Staff in thick gloves must pull this front panel off a freezer's machine deck without tools to reach the air filter behind it, and room air for a 254 mm fan passes through it. With x from the centreline, z from the ground and depth forward from the deck's front wall, the air opening measures 350 × 270 mm about x 275, z 260; the panel hangs on 6 mm pegs, 10 mm long, at x ±496, z 367, and is held by 15 mm magnets with faces at depth 3 mm, at x ±497, z 182 and 322. It hides the wall between x ±515 below a door that starts at z 435 and has its face at depth 68 mm, and it sees its own weight and a pull of about 90 N; 3,000 are made a year.

I fold the panel as a shallow box, 1,024 × 354 mm, from 1.2 mm DC01 steel, turret-punched and powder-coated. Its face stands 58 mm from the wall, 10 mm behind the door's face.

The sides are 55 mm deep and return inward by 27 mm. These returns lie flat on the magnets and cover them fully. They also hold the 7 mm peg holes, set 0.5 mm below the peg centres, so the top of each hole rests on its 6 mm peg and the panel hangs at the right height. Top and bottom edges are 57 mm deep and close to within 1 mm of the wall.

Plain edges and slots give thick gloves no hold for the 90 N pull: the edges are smooth and stand only 1 to 3 mm off the wall, and the slots are 18 mm wide, where a thickly gloved finger needs about 25 mm. So the bottom edge has a hand opening of 130 × 40 mm, centred on x 0 between depths 10 and 50 mm, through which four gloved fingers, about 100 mm together, reach up behind the face. Its edges are broken 0.2 mm inside and out.

Air enters through 110 slots of 44 × 18 mm, slanted at 45°. They open 110 × 761 = 83,700 mm², against 50,700 mm² for the fan's circle, and their field overlaps the air opening on all sides. The narrowest webs are about 3 mm. Slot edges are broken 0.2 mm on the front, where hands meet them.

CAD program (build123d, mm):

```python
"""Grille panel.

The origin is the middle of the face's front, at the brief's x 0, z 252 and depth 58.
Seen from the front, x runs left, against the brief's x; y runs up and z back toward the wall.
"""

from math import degrees
from build123d import *

CLEARANCE, DECK_TOP = 75, 435
EDGE_BREAK = 0.2  # on the panels' cut edges that a hand meets
DRAFT = 1.5
DECK_FRONT = -55
FRAME_T = 2
COVER_T = 1.2
DECK_H = DECK_TOP - CLEARANCE
FACE, FASCIA_H = DECK_FRONT - FRAME_T, DECK_H - 6
FASCIA_W, FASCIA_D, MAGNET_T = 1024, 55, 3
GRILLE, GRILLE_PITCH, GRILLE_COUNT, GRILLE_SLOT = (274, 254), (34, 33), (11, 10), (44, 18, 6)
HAND_W, HAND_Z = 130, (8, 48)  # opening in the bottom edge for four thickly gloved fingers; z as in the panel's frame
RIGHT = (1, 0, 0)
LEFT = (-1, 0, 0)
BACK = (0, 1, 0)
FORE = (0, -1, 0)
UP = (0, 0, 1)
CUT = Mode.SUBTRACT


def at(x, y, z, way=UP, across=None):
    """A place whose z points along way and whose x points along across."""
    return Plane((x, y, z), across or (BACK if way[0] else RIGHT), way).location


BULKHEAD = at(0, FACE, CLEARANCE + FASCIA_H / 2, BACK, LEFT)
FASCIA = BULKHEAD * Pos(Z=-MAGNET_T - FASCIA_D)
PEGS = [BULKHEAD * Pos(s * (FASCIA_W / 2 - 16), 115, FRAME_T) * Rot(X=180) for s in (-1, 1)]


def block(x0, x1, y0, y1, z0, z1, mode=Mode.ADD):
    with Locations(((x0 + x1) / 2, (y0 + y1) / 2, (z0 + z1) / 2)):
        Box(abs(x1 - x0), abs(y1 - y0), abs(z1 - z0), mode=mode)


def drafted(sketch, height, mode=Mode.ADD, draft=DRAFT):
    """Extrudes along z, narrowing as it goes."""
    for face in sketch.faces():
        extrude(face if face.normal_at().Z * height > 0 else -face, abs(height), taper=draft, mode=mode)


def pad(w, h, r, z0, z1, centre=(0, 0), mode=Mode.ADD, draft=DRAFT):
    """A rounded rectangle, w by h at z0, narrowing toward z1."""
    with BuildSketch(Plane.XY.offset(z0)) as root:
        with Locations(centre):
            RectangleRounded(w, h, r)
    drafted(root.sketch, z1 - z0, mode, draft)


def holes(place, spots, d, reach=7):
    """Holes in the piece that stands at place, for the fasteners at spots."""
    with Locations([place.inverse() * spot for spot in spots]):
        Cylinder(d / 2, 2 * reach, mode=CUT)


def folded(t, length, points, plane=Plane.XZ, radii=None):
    """Sheet bent along a middle line, at an inside radius of t unless radii are given."""
    with BuildSketch(plane) as section:
        with BuildLine():
            FilletPolyline(*points, radius=[r + t / 2 for r in radii or [t] * (len(points) - 2)])
        trace(line_width=t)
    extrude(section.sketch, length / 2, both=True)


def pan(w, h, t, r=None, **flanges):
    """Sheet, w by h outside, on z = 0. Flanges E, N, W, S: (height, return inward, trim at each end)."""
    r = r or t
    edge = {side: half - (r + t) * (side in flanges) for side, half in zip("ENWS", (w / 2, h / 2) * 2)}
    block(-edge["W"], edge["E"], -edge["S"], edge["N"], 0, t)
    for side, (height, back, trim) in flanges.items():
        k = "ENWS".index(side)
        ahead, behind, out = edge["ENWS"[k - 3]], edge["ENWS"[k - 1]], edge[side] + r + t / 2
        legs = [(out, height - t / 2), (out + t / 2 - back, height - t / 2)] if back else [(out, height)]
        plane = Plane(Rot(Z=90 * k) * Pos(0, (ahead - behind) / 2) * Rot(X=90))
        folded(t, ahead + behind - 2 * trim, [(edge[side] - 1, t / 2), (out, t / 2), *legs], plane, [r] * len(legs))


def run_along(edge, section):
    """A section run along a straight edge, or round a bend to just short of its flats."""
    if edge.geom_type == GeomType.LINE:
        return Solid.extrude(Plane(edge @ 0, z_dir=edge % 0) * section, edge @ 1 - edge @ 0)
    edge = edge.trim(0.06, 0.94)
    spoke = edge @ 0 - edge.arc_center
    return Solid.revolve(Plane(edge @ 0, spoke, edge % 0) * section, degrees(edge.length / edge.radius), Axis(edge.arc_center, spoke.cross(edge % 0)))


def break_edges(sheet, t):
    """Breaks a sheet's cut edges on both faces, all but those of round holes."""
    skins = [face for face in sheet.faces() if 2 * face.area > t * sum(edge.length for edge in face.edges())]
    uses = {}
    for face in skins:
        for edge in face.edges():
            uses[edge] = uses.get(edge, 0) + 1
    rims = [edge for edge, count in uses.items() if count == 1 and not edge.is_closed]
    with BuildSketch(mode=Mode.PRIVATE) as corner:
        RegularPolygon(EDGE_BREAK, 4)
    add([run_along(edge, corner.face()) for edge in rims], mode=CUT)


as_cut = False

length, width, r = GRILLE_SLOT
with BuildPart() as slot:
    pad(length, width, r, 0, -COVER_T, draft=0)
    if not as_cut:
        pad(length + 2 * EDGE_BREAK, width + 2 * EDGE_BREAK, r + EDGE_BREAK, 0, -EDGE_BREAK, draft=45)
with BuildPart() as p:
    pan(FASCIA_W, FASCIA_H, COVER_T, N=(FASCIA_D + 2, 0, 0), S=(FASCIA_D + 2, 0, 0), E=(FASCIA_D, 27, 0), W=(FASCIA_D, 27, 0))
    holes(FASCIA, [Pos(Z=-0.5) * place for place in PEGS], 7, 10)
    block(-HAND_W / 2, HAND_W / 2, -FASCIA_H / 2 - COVER_T, -FASCIA_H / 2 + 2 * COVER_T, *HAND_Z, CUT)
    if not as_cut:
        break_edges(p, COVER_T)
    with Locations(FASCIA.inverse() * at(GRILLE[0], FASCIA.position.Y, GRILLE[1], FORE)), GridLocations(*GRILLE_PITCH, *GRILLE_COUNT):
        add(slot.part, rotation=(0, 0, 45), mode=CUT)

result = p.part
```
